Trainees land our quadcopter on its nose, and the 2.5 mm metal bottom plate has sharp corners there. We want a soft shoe on it, 1,200 a year.

Datum: the craft's middle, on the plate's underside, nose toward −y, mm. One half of the plate's nose has corners at (0, −82), (5.5, −82), (7.5, −84), (12.5, −84), (18, −76.5), (19, −67) and (15, −61), with radii 0, 2, 2, 3, 9, 5 and 3; the other half mirrors it. M3 screws come up through the plate at (±15.5, −69) into standoffs, and you may use them, but they must stay tight. Camera supports stand on the plate's top face, so don't rise above it. The ground is 6.5 mm below the underside. Expect 80 N on the nose, and 60 °C in parked cars.

The shoe must give under a blow and come out the same 1,200 times a year, so it is moulded in TPU.

It wraps the nose back to y = −64 with a 1.6 mm wall that ends level with the plate's top. The seat is drawn 0.04 mm small on every side, so it clings while the screws go in. The floor is 1.5 mm thick, which leaves 5 mm above the ground for the screw heads, and its lower edge is chamfered 1 mm so that it slides over grass.

Screws drawn up on TPU would slacken as it creeps. The two holes are therefore 4.12 mm, a press fit for 4.2 mm flanged steel bushes that carry the force straight to the plate. The floor is open in the middle, 19 mm wide, as only the rim and the screws need it. Everything opens up or down, so a plain two-part mould does.

CAD program (FreeCAD, mm):

```python
"""Nose bumper. A shoe on the bottom plate's nose; the origin is under the middle of the craft, on the plate's underside."""

import math
import FreeCAD as App
import Part
from FreeCAD import Vector

PLATE_T = 2.5
NOSE_POST = (15.5, -69)
NOSE = [(0, -82, 0), (5.5, -82, 2), (7.5, -84, 2), (12.5, -84, 3), (18, -76.5, 9), (19, -67, 5)]
BOTTOM = NOSE + [(15, -61, 3), (16, -40, 4), (21.5, -32, 4), (23.7, -26.5, 3), (20.5, -20.5, 4), (20.5, 20.5, 4), (23.7, 26.5, 3), (21.5, 32, 4), (17.5, 39.5, 2),
                 (19.3, 46, 3), (12.7, 52, 3), (11.5, 56, 3), (11.5, 65, 3), (12.7, 69, 3), (20.3, 75.8, 2.5), (14, 81, 2), (14.8, 87, 3), (12, 90, 2), (6.5, 90, 2), (4.5, 87, 2), (0, 87, 0)]
CAMERA_W = 19
BUMPER_WALL, BUMPER_END = 1.6, -64
SOFT_GRIP, SOFT_FLOOR = 0.04, 1.5  # the bumper's seat and holes are this much too small a side, so that they cling, and its floor is this thick
BUSH_D = 4.2


def rounded(corners, grow=0.0):
    """A face through corners (x, y, radius), its edges moved outward by grow."""
    points = [Vector(x, y, 0) for x, y, _ in corners]
    sense = math.copysign(1, sum(a.cross(b).z for a, b in zip(points, points[1:] + points[:1])))
    bends = []
    for k, (p, (_, _, r)) in enumerate(zip(points, corners)):
        a, b = (p - points[k - 1]).normalize(), (points[(k + 1) % len(points)] - p).normalize()
        turn = math.atan2(a.cross(b).z, a.dot(b))
        if abs(turn) < 1e-6:
            continue
        right = Vector((a + b).y, -(a + b).x, 0).normalize()
        p = p + right * (sense * grow / math.cos(turn / 2))
        r = r and max(r + grow * sense * math.copysign(1, turn), 0.3)
        back, inset = r * abs(math.tan(turn / 2)), math.copysign(r / math.cos(turn / 2) - r, turn)
        bends.append((p - a * back, p - right * inset, p + b * back))
    edges = []
    for bend, following in zip(bends, bends[1:] + bends[:1]):
        if (bend[0] - bend[2]).Length > 1e-6:
            edges.append(Part.Arc(*bend).toShape())
        edges.append(Part.LineSegment(bend[2], following[0]).toShape())
    return Part.Face(Part.Wire(edges))


def flipped(corners, sx=-1, sy=1):
    return [(sx * x, sy * y, r) for x, y, r in corners]


def about_y(half):
    return half + flipped([c for c in half[::-1] if c[0]])


def pair(at):
    return [(-at[0], at[1]), at]


def bumper_outline(grow):
    return rounded(about_y(BOTTOM[:len(NOSE) + 1]), grow)


bumper = bumper_outline(BUMPER_WALL).translated(Vector(0, 0, -SOFT_FLOOR)).extrude(Vector(0, 0, SOFT_FLOOR + PLATE_T))
bumper = bumper.makeChamfer(1, [e for e in bumper.Edges if e.CenterOfMass.z < -SOFT_FLOOR + 0.01])
bumper = bumper.cut(bumper_outline(-SOFT_GRIP).extrude(Vector(0, 0, PLATE_T)))
bumper = bumper.common(Part.makeBox(60, 40, 20, Vector(-30, BUMPER_END - 40, -10)))

opening = rounded(about_y([(CAMERA_W / 2, BUMPER_END - 14, 5), (CAMERA_W / 2, BUMPER_END + 14, 5)]))  # open under the camera
bumper = bumper.cut(opening.translated(Vector(0, 0, -SOFT_FLOOR)).extrude(Vector(0, 0, SOFT_FLOOR)))
for x, y in pair(NOSE_POST):
    bumper = bumper.cut(Part.makeCylinder(BUSH_D / 2 - SOFT_GRIP, SOFT_FLOOR, Vector(x, y, -SOFT_FLOOR)))

result = bumper.removeSplitter()
Part.show(result)
```
